Every assembly of a 2.6 kg round robot vacuum cleaner is fixed to this base. Measured from the body's centre and the floor, two wheel arms pivot 50.8 mm ahead and 29 mm up, on journals 27.4 mm across at 104 mm to each side and 10 mm across at 140 mm. A floating brush tray pivots 17.5 mm ahead at the same height, on 6 mm journals 96 mm to each side. A caster with a 4 mm stem swivels 129.5 mm ahead. A 232 mm wide dust bin slides in from the rear until it is 54 mm behind the centre, and a battery of 71 × 37.4 × 37.4 mm enters from below, 84 mm ahead. A bumper with an inside radius of 159 mm needs 4 mm of backward travel. Each wheel carries 10 N, thresholds are 12 mm high, and 60,000 are needed a year.

So many wells, posts and seats belong in one injection moulding, and ABS is tough and stable enough for 10 N at each wheel. I shape it to open straight up and down, without slides. That decides the pivots: the walls end at 29 mm, on the axes, as half bearings with 0.2 mm of play a side. Arms and tray drop in from above, and separate caps close the bearings.

The floor is 2.2 mm thick with its underside 12 mm up, level with the top of a threshold and with nothing to spare. So its front edge is bevelled up to 14 mm, to slide on until the skids on the caster's fork lift the nose. Ribs tie the rear posts to the wheel wells. The six posts for the shell's screws are 10.6 mm across and cored to 6.8 mm from below, so they don't sink. The main board's two front posts are 42 mm tall and 5.4 mm thick at the foot; solid, they would leave sink marks in the 2.2 mm floor. So each has a core from below, 2.4 mm across and 9.5 mm deep, which leaves 1.5 mm of wall at the foot. Above the core they stay solid, 7.3 mm clear of the floor. The battery pocket is 72.4 × 38.7 mm at its mouth and narrows with draft, which still leaves about 0.25 mm a side at its roof. The front edge stands 154.2 mm ahead, which leaves the bumper more than its 4 mm of stroke.

The model, in build123d:

```python
"""Chassis. The whole underside"""

import math
from build123d import *

SIDES = (-1, 1)
ADD = Mode.ADD
CUT = Mode.SUBTRACT
FAR = 200                       # beyond every piece


def pair(*points):
    """Each point on the left and on the right."""
    return [(side * x, y) for x, y in points for side in SIDES]


def polar(radius, angle, centre=(0, 0)):
    return centre[0] + radius * math.cos(math.radians(angle)), centre[1] + radius * math.sin(math.radians(angle))


WALL = 2.2
THIN_WALL = 1.8
DRAFT = 0.6                     # on ribs, bosses and inner walls
SHUT_OFF = 4                    # lean of the edges from which the halves of a mould shut on each other
LEAN = math.tan(math.radians(SHUT_OFF))
GATE_ROOM = 0.8
CORNER = 1
RIB_ROOT = 0.6
PLAY = 0.2                      # a side, between mouldings that move
PRESS = 0.05
TINY, SMALL, MEDIUM, LARGE = 1.7, 2.2, 2.6, 2.9         # thread-forming screws
PILOT = {TINY: 1.35, SMALL: 1.75, MEDIUM: 2.1, LARGE: 2.3}
CLEAR = {SMALL: 2.4, MEDIUM: 2.8, LARGE: 3.2}
BOSS = {TINY: 3.8, SMALL: 4.6, MEDIUM: 5.6, LARGE: 6.6}
HEIGHT = 75
UNDER = 12                      # ground clearance
FLOOR = UNDER + WALL
SEAM = 17.2
BODY_R = 158.4
RECESS_Y = -17.5
SHELL_POSTS, POST_TOP = pair((130, -64), (72, 58), (30, 118)), 45
BAY_X = 116.8
BAY_FRONT = -54
RAIL_X = 110.5
BUMP, SWAY = 4, 2.2             # travel backward and to each side; about 1.7 trips a light barrier
NOSE_R, NOSE_Y, NOSE_TOP = 156, SWAY - BUMP, 40         # the chassis' front edge and its centre leave the bumper its travel
SLEEVE_AT = (58, 124)
LEVER_AT = (54, 135)
LEVER_Z = 26
LEVER_T = 3
LEVER_SPRING_X, LEVER_SPRING_Y = 68.5, (117, 130)
BUMP_SENSOR_AT, BUMP_SENSOR = (80.5, 121.5), (11, 5, 10)
WHEEL_R = 33
WHEEL_STAGES = ((0.5, 12, 44), (0.6, 12, 46), (0.7, 12, 44))          # module, pinion, wheel
ARM_AXES = [sum(m * (a + b) / 2 for m, a, b in WHEEL_STAGES[:k]) for k in range(4)]
ARM = ARM_AXES[-1]
SADDLE = 29                     # height of the arm and tray pivots
ARM_RISE = math.degrees(math.asin((WHEEL_R - SADDLE) / ARM))
ARM_Y = ARM * math.cos(math.radians(ARM_RISE))
SLEEVE_R = 13.7
TRUNNION_D = 10
WELL_X, WELL_Y = (105.5, 139), (-36.5, 66.3)
WELL_SCREWS = [(112, -42.6), (145.1, 24), (99.4, 31.5)]
CASTER_Y = 129.5
CASTER_WELL, CASTER_ROOF, CASTER_BOSS_TOP = 19.5, 28, 39
STEM_D = 4
BRUSH_AT = (98, 94)
BRUSH_SPIGOT = 16.2
BRUSH_EARS, BRUSH_RIM = [(20, -19.5), (20, 19.5)], 25.5
ROLLER_Y = -28
ROLLER_R = 19
TRAY_Y = 17.5
TRAY_X = 80
HOOD_R, HOOD_WALL = 20.4, 2
TRAY_SADDLE_X = 95.3
TRAY_PIVOT_D = 6
TRAY_PEG_D = 5
GUARD_CATCHES = pair((65, -1), (50, 1))
FAN_AT = (-30, 26)
FAN_Z = (31, 46)
FAN_EARS = [polar(41, angle, FAN_AT) for angle in (115, 185, 328)]
GROMMET = (9, 7, 6.6)           # flange, height, neck
FAN_SEAT = FAN_Z[0] - 2.5
DUCT_Z = (49, 59.5)
BAFFLE_X = 20
DUCT_POSTS = [(-64, 4), (18, 5), (-62, 50)]
BATTERY_Y = 84
POCKET = (72.4, 38.7)
POCKET_ROOF = 50.1
NICHE_AT, NICHE = (43.2, 74.5), (14, 17)                # open to the pocket: it stows the pack's lead, under the plug on the main board
BATTERY_PLUG = (8.5, 12.7, 16.5)
DOOR_SCREWS = pair((43.5, 90))
MAIN_SWITCH_AT, MAIN_SWITCH_Z = (34.5, 46.5), UNDER + 4.8
BOARD_Z = 56
BOARD_SCREWS = pair((33, 70), (41, 111))
CLIFFS = [(146, 90 + side * angle) for angle in (15, 56.5) for side in SIDES]      # radius and bearing
CLIFF_TOP, CLIFF_EAR, CLIFF_TUBE, CLIFF_CELL = 20, 10.5, (8, 14), 2.7
CLIFF_LENS, CLIFF_LENS_Y = (6.4, 5, 1.2), 3.2


def rect(x0, x1, y0, y1, radius=0):
    with BuildSketch() as sketch:
        with Locations(((x0 + x1) / 2, (y0 + y1) / 2)):
            Rectangle(abs(x1 - x0), abs(y1 - y0))
        if radius:
            fillet(sketch.vertices(), radius)
    return sketch.sketch


def pad(centre, width, depth, radius=0):
    return rect(centre[0] - width / 2, centre[0] + width / 2, centre[1] - depth / 2, centre[1] + depth / 2, radius)


def discs(centres, diameter, bore=0):
    with BuildSketch() as sketch:
        with Locations(*centres):
            Circle(diameter / 2)
            if bore:
                Circle(bore / 2, mode=CUT)
    return sketch.sketch


def disc(diameter, bore=0, at=(0, 0)):
    return discs([at], diameter, bore)


def outline(*corners):
    """A polygon; a third number rounds that corner."""
    with BuildSketch() as sketch:
        with BuildLine():
            Polyline(*(c[:2] for c in corners), close=True)
        make_face()
        for x, y, radius in (c for c in corners if len(c) == 3):
            fillet(sketch.vertices().sort_by_distance((x, y, 0))[0], radius)
    return sketch.sketch


def both(*sketches):
    """Each sketch on the right, and its mirror image on the left."""
    return [*sketches, *(s.mirror(Plane.YZ) for s in sketches)]


def prisms(sketches, start, end, draft=0, plane=Plane.XY):
    """The sketches, at their size on level start, carried to level end with walls that lean in by draft."""
    solids = []
    for face in (f for s in (sketches if isinstance(sketches, list) else [sketches]) for f in s.faces()):
        solid = Solid.extrude(Pos(0, 0, start) * face, (0, 0, end - start))
        if draft:
            walls = [f for f in solid.faces() if abs(f.normal_at().Z) < 0.01]
            solid = solid.draft(walls, Plane((0, 0, start), z_dir=(0, 0, end - start)), draft)
        solids.append(plane.location * solid)
    return solids


def straight(sketches, start, end, mode=ADD, plane=Plane.XY):
    add(prisms(sketches, start, end, 0, plane), mode=mode)


def drafted(sketches, start, end, mode=ADD, plane=Plane.XY, draft=DRAFT):
    add(prisms(sketches, start, end, draft, plane), mode=mode)


def edges_on(shape, level, axis=Axis.Z):
    return shape.edges().filter_by_position(axis, level - 0.001, level + 0.001)


def hollows(sketches, mouth, bottom, radius, plane=Plane.XY):
    """Drafted rooms with a radius round their bottoms."""
    return [plane.location * room.fillet(radius, edges_on(room, bottom)) for room in prisms(sketches, mouth, bottom, DRAFT)]


def footed(sketches, root, top, radius, draft=DRAFT):
    """Walls with a radius round their roots."""
    floor = prisms(rect(-FAR, FAR, -FAR, FAR), root, 2 * root - top)[0]
    return [(floor + wall).fillet(radius, edges_on(floor + wall, root).filter_by(lambda edge: edge.length < 2 * FAR - 1)) - floor
            for wall in prisms(sketches, root, top, draft)]


def spun(section):
    """A section in radius and height, turned about z."""
    return Solid.revolve((Plane.XZ * section).face(), 360, Axis.Z)


def bosses(centres, screw, root, top, depth):
    """Screw bosses with their pilot holes."""
    drafted(discs(centres, BOSS[screw] + 0.02 * abs(top - root)), root, top)
    pilots(centres, screw, top, top + math.copysign(depth, root - top))


def pilots(centres, screw, mouth, bottom, plane=Plane.XY):
    drafted(discs(centres, PILOT[screw]), mouth, bottom, CUT, plane)


def bore(diameter, mouth, bottom, at=(0, 0), lead=0.3, land=None):
    """A seat for a pin, bush or shaft, with a lead-in at its mouth. With a land, only so much at the bottom is straight."""
    way, r = math.copysign(1, bottom - mouth), diameter / 2
    wide = r + (0.02 * (abs(bottom - mouth) - land) if land else 0)
    taper = [(r, bottom - way * land)] if land else []
    section = outline((0, mouth), (wide + lead, mouth), (wide, mouth + way * lead), *taper, (r, bottom), (0, bottom))
    add(Pos(*at) * spun(section), mode=CUT)


def well_outline(grow):
    """Plan of the right wheel well."""
    (x0, x1), (y0, y1) = WELL_X, WELL_Y
    return outline((x0 - grow, y0 - grow), (x1 + grow, y0 - grow), (x1 + grow, 61 + grow / 5), (x1 - 1.8 + 0.72 * grow, y1 + grow), (x0 - grow, y1 + grow))


def tray_saddle():
    return rect(TRAY_SADDLE_X, TRAY_SADDLE_X + WALL, TRAY_Y - 6.5, TRAY_Y + 6.5)


def saddles(side):
    """Half bearings for one wheel arm and one end of the tray, split at SADDLE."""
    for diameter, y, x0, x1 in ((2 * SLEEVE_R, ARM_Y, 102.5, 107), (TRUNNION_D, ARM_Y, 138, 142), (TRAY_PIVOT_D, TRAY_Y, 94, 99)):
        straight(disc(diameter + 2 * PLAY, at=(y, SADDLE)), side * x0, side * x1, CUT, Plane.YZ)


def cliff_places(sketch):
    return [Rot(0, 0, angle) * Pos(r, 0) * sketch for r, angle in CLIFFS]


def finger_pockets(grow=0):
    """Room for the guard's two tabs and for a fingertip, under a roof that keeps the exhaust off the floor."""
    roof = 17.6 + grow
    side = outline((-1.5, UNDER), (12 + 2 * grow, UNDER), (5 + grow / 3, roof), (-1.5 + (roof - FLOOR) * LEAN, roof), (-1.5, FLOOR))
    plans = prisms([pad((x, 5), 15 + 2 * grow, 40) for x, way in GUARD_CATCHES if way > 0], UNDER, SADDLE, 1)
    return [prisms(side, -FAR, FAR, plane=Plane.YZ)[0] & plan for plan in plans]


behind, ahead = (prisms(rect(-FAR, FAR, RECESS_Y, way * FAR), 0, HEIGHT)[0] for way in SIDES)
with BuildPart() as chassis:
    # Floor: dished behind, with a low bevelled rim inside the bumper ahead
    dish = outline((0, UNDER), (153.5, UNDER), (BODY_R - 0.1, SEAM - 0.6), (BODY_R - 0.1, SEAM), (155.6, SEAM), (152.6, FLOOR), (0, FLOOR))
    nose = outline((0, UNDER), (NOSE_R - 3, UNDER), (NOSE_R - 0.05, UNDER + 2), (NOSE_R, SEAM), (NOSE_R - 2, SEAM), (NOSE_R - 2.05, FLOOR + 0.6),
                   (NOSE_R - 2.8, FLOOR), (0, FLOOR))
    add([spun(dish) & behind, Pos(0, NOSE_Y) * spun(nose) & ahead])
    ledges = footed(both(rect(RAIL_X, RAIL_X + WALL, -120, BAY_FRONT), rect(BAY_X - 0.3, BAY_X + 1.9, -120, BAY_FRONT + 3)), FLOOR, SEAM, CORNER, draft=0)
    add([ledge & prisms(disc(311.3), 0, HEIGHT)[0] for ledge in ledges])
    straight(both(rect(151, 154.7, RECESS_Y, RECESS_Y + 2), rect(151, 156, RECESS_Y - 2, RECESS_Y)), FLOOR, SEAM)
    straight(discs(pair(BRUSH_AT), 35.4), FLOOR, SEAM, CUT)
    # Front wall behind the bumper, with gaps for levers, brush drives and wheel housings
    spans = [rect(-62, 62, 0, FAR), *both(rect(0, FAR, 9, 52))]
    drafted([Pos(0, NOSE_Y) * disc(2 * NOSE_R, 2 * NOSE_R - 4) & span for span in spans], SEAM, NOSE_TOP)
    # Openings for bin, tray, wheels and side brushes; the floor runs up to the hood's front, but for the guard's catches
    edge = ROLLER_Y + HOOD_R + HOOD_WALL + 0.7
    straight([rect(-RAIL_X, RAIL_X, -FAR, BAY_FRONT + 2 * CORNER), rect(-97, 97, BAY_FRONT, edge), *both(rect(TRAY_X - 1, 97, edge, 10), rect(TRAY_X - 1, 95, 10, 22)),
              *(rect(x - 7.5, x + 7.5, edge, -1.5) for x, way in GUARD_CATCHES if way > 0)], 0, SEAM, CUT)
    straight([*both(outline((106.3, -33, 2), (138.6, -33, 2), (138.6, 57, 2), (122.6, 57, 2), (122.6, 40), (106.3, 40, 2))),
              discs(pair(BRUSH_AT), BRUSH_SPIGOT + 2 * PLAY)], UNDER, FLOOR, CUT)
    # Cliff sensors: an opaque wall parts the emitter's cell and lens from the receiver's
    cells = [cell for side in SIDES for cell in cliff_places(pad((0, side * CLIFF_CELL), 3.8, 4.2))]
    drafted(cliff_places(pad((0, 0), *CLIFF_TUBE)), FLOOR, CLIFF_TOP)
    drafted(cells, FLOOR, CLIFF_TOP, CUT, draft=-DRAFT)
    straight(cells, UNDER, FLOOR, CUT)
    seats = [seat for side in SIDES for seat in cliff_places(pad((0, side * CLIFF_LENS_Y), CLIFF_LENS[0] + PLAY, CLIFF_LENS[1] + PLAY))]
    notches = [notch for side in SIDES for notch in cliff_places(pad((CLIFF_LENS[0] / 2, side * CLIFF_LENS_Y), 2 * GATE_ROOM, 2.6))]     # for the lenses' gates
    straight([*seats, *notches], UNDER, UNDER + CLIFF_LENS[2], CUT)
    # The main switch is sunk, out of the way of rugs and thresholds
    drafted(pad(MAIN_SWITCH_AT, 28.4, 22.4, 3), FLOOR, MAIN_SWITCH_Z + 2)
    drafted(pad(MAIN_SWITCH_AT, 24, 18, 1), UNDER, MAIN_SWITCH_Z, CUT)
    straight(pad(MAIN_SWITCH_AT, 19 - PRESS, 12.7 - PRESS), MAIN_SWITCH_Z, MAIN_SWITCH_Z + 2, CUT)
    # Wheel wells with the lower halves of the pivots, and the pads that the tray rests on
    drafted(both(well_outline(WALL) - well_outline(0), tray_saddle()), FLOOR, SADDLE)
    inside_rim = prisms(disc(2 * NOSE_R - 2, at=(0, NOSE_Y)), 0, HEIGHT)[0]
    for well, room in zip(footed(both(well_outline(WALL)), FLOOR, SADDLE, CORNER), prisms(both(well_outline(0)), FLOOR, SADDLE, -DRAFT)):
        add((well & inside_rim) - room.fillet(CORNER, edges_on(room, FLOOR).filter_by(Axis.X)))
    straight(both(rect(98, 104, ROLLER_Y - 2, ROLLER_Y + 2)), FLOOR, ROLLER_R - TRAY_PEG_D / 2)
    for side in SIDES:
        saddles(side)
    bosses(pair(*WELL_SCREWS), MEDIUM, FLOOR, SADDLE, 9)
    # Battery pocket, the niche for its lead with a way for the plug, caster well
    niche = lambda grow: pad((NICHE_AT[0] - 4, NICHE_AT[1]), NICHE[0] + 8 + 2 * grow, NICHE[1] + 2 * grow, 2 + grow)
    with BuildSketch(mode=Mode.PRIVATE) as plan:
        add([pad((0, BATTERY_Y), POCKET[0] + 4.2, POCKET[1] + 4.2, 3), niche(2.1)])
        fillet([plan.vertices().sort_by_distance((POCKET[0] / 2 + 2, NICHE_AT[1] + side * (NICHE[1] / 2 + 2.1), 0))[0] for side in SIDES], 2 * CORNER)
    add(footed(plan.sketch, FLOOR, POCKET_ROOF + 2, CORNER))
    pocket = prisms(pad((0, BATTERY_Y), *POCKET), UNDER, POCKET_ROOF, DRAFT)[0]
    add(pocket.fillet(CORNER, pocket.edges() - edges_on(pocket, UNDER) - pocket.edges().filter_by(Axis.Y)), mode=CUT)
    drafted(niche(0), UNDER, POCKET_ROOF, CUT)
    straight(pad(NICHE_AT, BATTERY_PLUG[0] + 1.2, BATTERY_PLUG[1] + 1.2), POCKET_ROOF, POCKET_ROOF + 2, CUT)
    bosses(DOOR_SCREWS, MEDIUM, FLOOR, 21, 1)
    pilots(DOOR_SCREWS, MEDIUM, UNDER, 19)
    add(footed(disc(2 * (CASTER_WELL + WALL), at=(0, CASTER_Y)), FLOOR, CASTER_ROOF + WALL, CORNER))
    add(hollows(disc(2 * CASTER_WELL, at=(0, CASTER_Y)), UNDER, CASTER_ROOF, CORNER), mode=CUT)
    add(footed(disc(8.4, at=(0, CASTER_Y)), CASTER_ROOF + WALL, CASTER_BOSS_TOP, CORNER))
    bore(STEM_D + 0.2, CASTER_ROOF, CASTER_BOSS_TOP, (0, CASTER_Y))
    add(footed([rect(-58, 36, 0.2, 1.8), *both(rect(52, 104, 34.2, 35.8)), rect(-5.8, -4.2, 1, 58), rect(19.2, 20.8, 1, 58)], FLOOR, FLOOR + 5, RIB_ROOT))
    add(footed([rect(-72, 72, 57.2, 58.8), *both(rect(29.1, 30.9, 105, 118), rect(20, 30, 121.1, 122.9), rect(129.1, 130.9, -64, -38))], FLOOR, SEAM + 9, RIB_ROOT))
    # A baffle turns the exhaust back toward the vents, away from the switch and the board
    wall = BATTERY_Y - POCKET[1] / 2 - 2
    flank = [(1.1, 36), (1.1, wall, CORNER), (3, wall), (3, wall + 1.5)]
    drafted(Pos(BAFFLE_X, 0) * outline(*flank, *((-x, *rest) for x, *rest in reversed(flank))), FLOOR, FAN_Z[1] + 2)
    add(finger_pockets(THIN_WALL))
    add(finger_pockets(), mode=CUT)
    # Hollow posts for the shell's screws, each with a socket for the shell's boss
    add(footed(discs(SHELL_POSTS, 10.6), FLOOR, POST_TOP + 2, CORNER))
    drafted(discs(SHELL_POSTS, 6.8), UNDER, POST_TOP - WALL, CUT)
    straight(discs(SHELL_POSTS, CLEAR[LARGE]), POST_TOP - WALL, POST_TOP, CUT)
    drafted(discs(SHELL_POSTS, BOSS[LARGE] + 0.6), POST_TOP + 2, POST_TOP, CUT, draft=5)
    # Bumper: sleeve bosses, lever posts, spring seats, sensor pockets
    drafted(discs(pair(SLEEVE_AT), BOSS[MEDIUM]), FLOOR, 21)
    pilots(pair(SLEEVE_AT), MEDIUM, UNDER, 19)
    drafted(discs(pair(LEVER_AT), 6.8), FLOOR, LEVER_Z)
    drafted(discs(pair(LEVER_AT), 3.2), UNDER, LEVER_Z - 5.6, CUT)
    drafted(discs(pair(LEVER_AT), BOSS[SMALL]), LEVER_Z, LEVER_Z + 6 + PLAY)
    pilots(pair(LEVER_AT), SMALL, LEVER_Z + 6 + PLAY, LEVER_Z - 4)
    x, y = LEVER_SPRING_X, LEVER_SPRING_Y[0]
    drafted(both(rect(x - 4.3, x + 4.3, y - 1.9, y + 4) - rect(x - 2.6, x + 2.6, y + 0.1, y + 5)), FLOOR, LEVER_Z + 5)
    drafted(both(rect(x - 3, x + 3, y - 1, y + 1.4)), FLOOR, LEVER_Z + LEVER_T / 2 - 2.6)
    width, depth, _ = BUMP_SENSOR
    straight(both(pad(BUMP_SENSOR_AT, width + 2.6, depth + 2.6, 1) - pad(BUMP_SENSOR_AT, width + PLAY, depth + PLAY)), FLOOR, SEAM)
    # Bosses for side brush units, cliff boards, fan, duct and main board
    bosses(pair(*((BRUSH_AT[0] - u, BRUSH_AT[1] + v) for u, v in BRUSH_EARS)), MEDIUM, FLOOR, BRUSH_RIM - 2, 8)
    bosses([polar(r - CLIFF_EAR, angle) for r, angle in CLIFFS], SMALL, FLOOR, CLIFF_TOP, 6)
    drafted(discs(FAN_EARS, 7.8), FLOOR, FAN_SEAT)
    drafted(discs(FAN_EARS, 4.2), UNDER, FAN_SEAT - 4, CUT)
    bosses(FAN_EARS, SMALL, FAN_SEAT, FAN_SEAT + GROMMET[1], 9)
    bosses(DUCT_POSTS, MEDIUM, FLOOR, DUCT_Z[0], 9)
    bosses(BOARD_SCREWS[:2], SMALL, POCKET_ROOF + 2, BOARD_Z, BOARD_Z - POCKET_ROOF - 1)
    bosses(BOARD_SCREWS[2:], SMALL, FLOOR, BOARD_Z, 9)
    drafted(discs(DUCT_POSTS, 3.2), UNDER, UNDER + 9.5, CUT)
    drafted(discs(BOARD_SCREWS[2:], 2.4), UNDER, UNDER + 9.5, CUT)      # cored, so that the floor doesn't sink under them

result = chassis.part
```
